Customers fit their own small sensors on top of the robot. Give them a flat platform, at least 160 mm across, that they can drill themselves.

It lies on a 2 mm aluminium ring, an octagon 176 mm across flats with a 112 mm opening. Legs 50 mm wide run out from the four flats that have no screw. Four 4.5 mm holes sit on radius 74, each in line with the middle of a flat. Nuts go underneath, and M4 x 16 screws are in stock. Nothing may stand above the top face.

A sensor weighs up to 0.5 kg; allow 25 N for jolts. Its cable goes down through the middle with a plug 38 mm across. The place is in full sun and salt spray, and people steady the robot by it when it is hoisted out. We make ten a year.

People drill this part and grab it, so I want a tough plastic that cuts easily and can't corrode: black HDPE, routed from 8 mm sheet from one side.

The outline is an octagon like the ring below, 182 across flats, so it covers the metal edge by 3 mm between the legs. The corners have an 8 mm radius for the hands. A 42 mm hole in the middle passes the plug. Between it and the ring's 112 mm opening, the underside is free for the customer's own nuts. Over the ring itself the disc has no openings but the four screw holes. The ring would close any other from below: a slot of 50 x 14 there would be a trough 8 mm deep without a drain, which holds about 5 ml of salt water on the aluminium.

Four M4 holes are countersunk, so the top stays flat. Disc and ring make 10 mm, which leaves 6 of the screw for the nut. A jolt of 25 N across the opening gives about 0.5 MPa, so the thickness serves stiffness and the countersinks more than strength.

The part in build123d (millimetres):

```python
"""Disc."""

import math
from build123d import *

BOW, PORT, STERN, STARBOARD = DIAGONALS = (315, 45, 135, 225)
M4_CLEAR = 4.5
SUNK_HEAD = {3: 6.72, 4: 8.96, 5: 11.2, 6: 13.44}  # ISO 10642
DISC_T = 8
DISC_FLATS = 182
DISC_HOLE = 42
DISC_CORNER = 8
DISC_SCREW_R = 74


def polar(r, angle):
    return (r * math.cos(math.radians(angle)), r * math.sin(math.radians(angle)))


DISC_SCREWS = [polar(DISC_SCREW_R, a) for a in DIAGONALS]

with BuildPart() as disc:
    with BuildSketch() as outline:
        RegularPolygon(DISC_FLATS / 2, 8, major_radius=False, rotation=22.5)
        fillet(outline.vertices(), DISC_CORNER)
        Circle(DISC_HOLE / 2, mode=Mode.SUBTRACT)
    extrude(amount=DISC_T)
    with Locations(*[(x, y, DISC_T) for x, y in DISC_SCREWS]):
        CounterSinkHole(M4_CLEAR / 2, SUNK_HEAD[4] / 2, counter_sink_angle=90)

result = disc.part
```
